Coolant and fine swarf must stay out where a gripper's jaw leaves its housing. Design the ring that does it.

The jaw is ground steel, 14 mm square with 5 mm corners, and slides in and out over 4.2 mm. Depths count inward from the housing's outer flat. First comes a mouth 17.5 mm square and 1 mm deep, then a groove 19 mm square from 1 to 3 mm deep, with 7.5 mm corners. Behind that is the jaw's guide.

The ring goes in by hand from outside, and nothing else may hold it. It must not stand proud of the flat, because fingers pass there. Purge air of 0.5 bar may act from inside. Drag has to stay low, since a spring of about 100 N opens three jaws without air. Volume: 3,000 a year.

Two jobs meet here, keeping dirt out and purge air in, with only 3 mm of depth. One ring does both: a wiping edge near the flat and a sealing lip at the back, with a U between lip and foot that opens inward, so purge air presses the lip onto the jaw.

It is NBR, which stands oil and coolant, pressed in a two-part mould that parts at the foot's shoulder, clear of the sealing lip.

Both edges overlap the jaw by only 0.1 mm a side, to keep drag low. The section runs round the jaw's outline at constant form, so the squeeze is meant to be the same at the corners.

The foot fills the groove behind the mouth, so the moving jaw can't pull it out. Its heel is 0.25 mm a side larger than the groove and grips it. The rounded nose stays 0.16 mm below the flat.

CAD program (CadQuery, mm):

```python
"""Jaw seal. Seal and wiper in one ring; origin in the housing's flat, z outward."""

import cadquery as cq

JAW_W = 14
JAW_CORNER = 5
LIP_SQUEEZE = 0.1
SEAL_NOSE = ((-LIP_SQUEEZE, -0.45), (0.9, -0.2), (1.6, -0.8))
SEAL_FOOT = ((1.6, -1), (2.5, -1), (2.5, -1.7), (2.75, -2.3), (2.75, -2.6), (2.4, -2.9), (2, -2.9), (1.6, -1.8), (0.9, -1.8), (0.5, -2.9))
SEAL_LIPS = ((0.15, -2.9), (-LIP_SQUEEZE, -2.6), (-LIP_SQUEEZE, -2.35), (0.3, -1.6), (0.3, -1.1), (-LIP_SQUEEZE, -0.7))

straight = JAW_W - 2 * JAW_CORNER
jaw = (
    cq.Workplane("XY")
    .moveTo(JAW_W / 2, 0)
    .vLine(straight / 2)
    .tangentArcPoint((-JAW_CORNER, JAW_CORNER))
    .hLine(-straight)
    .tangentArcPoint((-JAW_CORNER, -JAW_CORNER))
    .vLine(-straight)
    .tangentArcPoint((JAW_CORNER, -JAW_CORNER))
    .hLine(straight)
    .tangentArcPoint((JAW_CORNER, JAW_CORNER))
    .close()
)

seal = (
    cq.Workplane("XZ", origin=(JAW_W / 2, 0, 0))
    .moveTo(*SEAL_NOSE[0])
    .threePointArc(*SEAL_NOSE[1:])
    .polyline(SEAL_FOOT + SEAL_LIPS, includeCurrent=True)
    .close()
    .sweep(jaw)
)

result = seal
```
